- Keeps an aluminium piston from touching its 25 mm anodised cylinder bore over a 20 mm stroke, at up to 800 mm/s.
- Piston: 24.3 across, in one piece. The band's groove has a 22 root and is 4 wide.
- A magnet ring, 21.8 across, lies in a deeper groove 2.5 wide under the middle of the band, which must cover it.
- Separate guides carry the tool's side load, so only small side forces arrive here.
- Air is filtered; the temperature runs from -5 to +60 °C.
- The band is fitted by hand at the bench, 4,000 times a year.

A closed ring could not pass the 24.3 piston to reach a 22 root, so the band is split. Opening it that far strains its 1.35 wall by about 1.35 × (1/23.35 − 1/25.65) = 0.5%, which acetal springs back from. Acetal also slides well on an anodised bore.

At 24.7 across, it stands 0.2 proud of the piston all round and keeps 0.15 to the bore, so plastic touches before metal does.

The width is 3.8 in the 4 groove. It bridges the magnet's 2.5 groove and rests on a shoulder at each side.

The split is 1.2 wide. From 20 to 60 °C the band grows about 0.3 along its length, so the ends never meet. The outer edges have 0.3 chamfers. The band is injection moulded, parted at half its width and gated opposite the split.

CAD program (CadQuery, mm):

```python
"""Wear band."""

import cadquery as cq

EDGE = 0.3  # chamfers of the outer edges
BAND_D = 24.7
BAND_ROOT_D = 22
BAND_W = 3.8
BAND_SPLIT = 1.2

band = (
    cq.Workplane("XY")
    .circle(BAND_D / 2)
    .circle(BAND_ROOT_D / 2)
    .extrude(BAND_W / 2, both=True)
    .faces("<Z or >Z")
    .edges(cq.selectors.RadiusNthSelector(-1))
    .chamfer(EDGE)
)
split = (
    cq.Workplane("XY")
    .box(BAND_SPLIT, BAND_D, BAND_W)
    .translate((0, -BAND_D / 2, 0))
)

result = band.cut(split)
```
